Datum: middle of the underside of the box; x across, y rearward, z up, in mm.
- Lid of a wafer box. The lot must be visible through it.
- The base's rim is at z 90 (front, to y −74), 131 (y −47 to 54) and 195 (from y 81). Its outside is at x ±124.8, y −117.8 in front and x ±126.9, y 113.9 at the rear.
- Wafer tops lie in a plane through y −74, z 237.4 that falls 8° rearward. They may lift 3 at most.
- Hinge knuckles on the base: x ±85, y 137, z 213, 38 long, radius 5.5, with a slot open upward and rearward at 55°. Bore and slot taper at 0.55° a side: the bore is 6.3 at the inner end and 7.1 at the outer, the slot 4.8 and 5.6. Each knuckle stands on a lug 32 wide that leaves the base's rear at z 192.5 to 195.
- The lid swings to 239° in use. It must come off by hand for washing, but only beyond that.
- Two latches at x ±85 hook over it from the front. Each hook is 46 wide with its flat at z 95, and a 1.4 barb drops behind y −117.9.
- A rail above limits height to 270.
- 6,400 a year.

Clear polycarbonate from a polished mould shows the lot and takes the knocks of handling. Walls are 2.5 mm.

The roof's middle is a panel sloping 8°, 3 mm above the wafers, between two shoulders at 243 mm. A ledge lies on the stepped rim, and a skirt hangs 6 mm down outside it with about 0.5 mm of side play. Together they keep falling particles out without a gasket.

Two pins, each moulded between a pair of cheeks, turn in the knuckles. Their flats, 4.5 mm apart at the inner end and 5.3 mm at the outer to suit the tapered bores, line up with the slots at about 262°, past the working range, and there the lid lifts out. The flats also line up half a turn earlier, so small pegs on the cheeks ride round each knuckle and block the pin there.

At the front, a bead 2 mm thick and 2.5 mm high stands up for each latch's barb, between two stops that hold the latch sideways.

The part in build123d (millimetres):

```python
"""Box cover. Clear hood whose ledge lies on the base's rim, located by a skirt outside it. Its sloping panel keeps the wafers in."""

from math import radians, tan
from build123d import *

LEFT, RIGHT = FRONT, REAR = SIDES = (-1, 1)
WALL, CORNER_R, PLAY = 2.5, 10, 0.3
TILT = 8  # the cassette leans back so that its wafers don't rattle
SLOPE = tan(radians(TILT))
RIM_LOW, RIM_MID, RIM_HIGH, BOX_H = 90, 131, 195, 243
REACH = 200  # beyond the box on every side
RIM = [(-REACH, RIM_LOW), (-74, RIM_LOW), (-47, RIM_MID), (54, RIM_MID), (81, RIM_HIGH), (REACH, RIM_HIGH)]
HOOD = (80, 126, -107, 115), (BOX_H, 120, -88, 111)
HOOD_BAY = (80, 40, -117, -100), (BOX_H, 40, -93, -76)
SKIRT = (80, 128, -121.5, 125), (200, 126.5, -120, 123.5)
BAY_SPLAY = 28
SKIRT_SPLAY = 4
ROOF_R = 7
NAPE_R = 18
SKIRT_H, CHANNEL_HALF, CHANNEL_Y = 6, 42, -74
FIN_X, FIN_Y, FIN_TOP = 35, -117, 122
HOOD_REAR = HOOD[1][3]
LIP_Z, LEDGE_Z = RIM_LOW + WALL, RIM_HIGH + WALL
HINGE_X, HINGE_Y, HINGE_Z = 85, 137, 213
HINGE_PIN, PIN_FLATS, PIN_TAPER, SLOT_ANGLE = 6, 4.5, 0.55, 55  # flatted pin in a slotted knuckle
LUG_W = 32
KNUCKLE_W = 38
KNUCKLE_R = 5.5
PEG_D, PEG_L, PEG_PLAY = 3, 2.3, 0.4
PEG_Y = HINGE_Y + KNUCKLE_R + PEG_PLAY + PEG_D / 2
CHEEK_T, CHEEK_Y = 2.5, 123
CHEEKS_W = KNUCKLE_W + 2 * (PLAY + CHEEK_T)
PIN_END = Plane.YZ.offset(HINGE_X - CHEEKS_W / 2 + 0.5)
HEAD_T = 2.5
CATCH_Y = -119
CATCH_W = 50.5
CATCH_T = 2
CATCH_Z = 95
COVER_OFF = 261.7


def block(low, high, inset=0, corner=CORNER_R, splay=0):
    """Drafted block between two plans, with its sides moved in by inset."""
    with BuildPart() as part:
        for z, half, front, rear in (low, high):
            with BuildSketch(Plane.XY.offset(z)):
                Polygon((-half, front), (half, front), (half + splay, rear), (-half - splay, rear), align=None)
                if inset:
                    offset(amount=-inset, kind=Kind.INTERSECTION)
        loft(ruled=True)
        if corner:
            fillet(part.edges().group_by(Axis.Z)[1], corner - inset)
    return part.part


def under(line, lift=0, bend=8):
    """All that lies under a line of (y, z) points, moved outward by lift."""
    with BuildPart() as part:
        with BuildSketch(Plane.YZ) as side:
            Polygon((-REACH, -REACH), (REACH, -REACH), *line[::-1], align=None)
            if bend:
                fillet(side.vertices().filter_by(lambda v: abs(v.X) < REACH), bend)
            if lift:
                offset(amount=lift, kind=Kind.INTERSECTION)
        extrude(amount=REACH, both=True)
    return part.part


def trough(y, z, half, way, inset):
    """Channel that slopes by TILT. Its floor passes through (y, z); it opens upward (way = 1) or downward (-1)."""
    with BuildPart() as part:
        with BuildSketch(Plane((0, y, z), x_dir=(way, 0, 0), z_dir=(0, -1, SLOPE))) as section:
            Polygon((-half, 0), (half, 0), (half + 3, 40), (-half - 3, 40), align=None)
            fillet(section.vertices(), WALL / 2)
            if inset:
                offset(amount=inset)
        extrude(amount=REACH, both=True)
    return part.part


def hinge_pin():
    """The right pin, tapered like its bore. Its flats line up with the slot at COVER_OFF."""
    with BuildPart() as pin:
        with BuildSketch(PIN_END), Locations((HINGE_Y, HINGE_Z)):
            Circle(HINGE_PIN / 2)
        extrude(amount=CHEEKS_W - 1, taper=-PIN_TAPER)
        with BuildSketch(PIN_END), Locations((HINGE_Y, HINGE_Z)):
            Rectangle(2 * HINGE_PIN, PIN_FLATS, SLOT_ANGLE + COVER_OFF)
        extrude(amount=CHEEKS_W, taper=-PIN_TAPER, mode=Mode.INTERSECT)
    return pin.part


def cover_form(inset=0):
    """The outside of the cover, or with inset = WALL the room under it."""
    with BuildPart() as form:
        add(block(*HOOD, inset, corner=0))
        split(bisect_by=Plane.XY.offset(BOX_H - inset), keep=Keep.BOTTOM)
        fillet(form.edges().group_by(Axis.Z)[1].group_by(Axis.Y)[0], CORNER_R - inset)
        fillet(form.edges().group_by(Axis.Z)[-1].sort_by(Axis.Y)[-1], NAPE_R - inset)
        fillet(form.edges().group_by(Axis.Z)[-1].sort_by(Axis.Y)[0], ROOF_R - inset)  # runs on down the rear corners
        add(block(*HOOD_BAY, inset, corner=0, splay=BAY_SPLAY))
        split(bisect_by=Plane.XY.offset(BOX_H - inset), keep=Keep.BOTTOM)
        add(trough(CHANNEL_Y, BOX_H, CHANNEL_HALF, 1, inset), mode=Mode.SUBTRACT)  # sloping panel between two shoulders
        add(block(*SKIRT, inset, CORNER_R + WALL, SKIRT_SPLAY) & under(RIM, WALL - inset))
    return form.part


stop = block((LIP_Z, 0.9, CATCH_Y - 1.5, CATCH_Y + 6), (CATCH_Z + HEAD_T, 0.8, CATCH_Y - 1, CATCH_Y + 5), corner=0, splay=0.5)
with BuildPart() as fittings:
    # two cheeks carry the hinge pin
    with BuildSketch(Plane.YZ.offset(HINGE_X)):
        Polygon((HOOD_REAR, LEDGE_Z), (CHEEK_Y, LEDGE_Z), (HINGE_Y - KNUCKLE_R, HINGE_Z), (PEG_Y + PEG_D, HINGE_Z),
                (PEG_Y + 1, HINGE_Z + 5), (HOOD_REAR, HINGE_Z + 10), align=None)
    extrude(amount=LUG_W, both=True)
    with BuildSketch(Plane.XY.offset(LEDGE_Z)), Locations((HINGE_X, HINGE_Y)):
        with GridLocations(CHEEKS_W - CHEEK_T, 0, 2, 1):
            Rectangle(CHEEK_T, 60)
    extrude(amount=30, taper=0.6, mode=Mode.INTERSECT)
    add(hinge_pin())
    # pegs ride round the knuckle and keep the pin in when its flats pass the slot half a turn before COVER_OFF
    for e in SIDES:
        with BuildSketch(Plane.YZ.offset(HINGE_X + e * (KNUCKLE_W / 2 + PLAY - PEG_L))), Locations((PEG_Y, HINGE_Z)):
            Circle(PEG_D / 2)
        extrude(amount=e * (PEG_L + CHEEK_T / 2))
    # catch for the latch, between two stops that hold its head sideways
    with BuildSketch(Plane.XY.offset(CATCH_Z)), Locations((HINGE_X, CATCH_Y)):
        Rectangle(CATCH_W, CATCH_T)
    extrude(amount=LIP_Z - CATCH_Z, taper=-2)
    with Locations((HINGE_X, 0)), GridLocations(CATCH_W, 0, 2, 1):
        add(stop)
    # fin that braces the front lip
    with BuildSketch(Plane.XY.offset(LIP_Z)), Locations((FIN_X, FIN_Y)):
        Rectangle(4, 6)
    with BuildSketch(Plane.XY.offset(FIN_TOP)), Locations((FIN_X, FIN_Y + 5)):
        Rectangle(3, 5)
    loft(ruled=True)
with BuildPart() as cover:
    add(cover_form() - under(RIM, -SKIRT_H))
    add(cover_form(WALL), mode=Mode.SUBTRACT)
    with BuildSketch(Plane.XY.offset(RIM_HIGH)), Locations((0, HINGE_Y)):  # the lugs pass through the skirt
        with GridLocations(2 * HINGE_X, 0, 2, 1):
            Rectangle(CHEEKS_W + 2, 40)
    extrude(amount=-SKIRT_H, taper=-3, mode=Mode.SUBTRACT)
    add(fittings.part)
    mirror(fittings.part, Plane.YZ)

result = cover.part
```
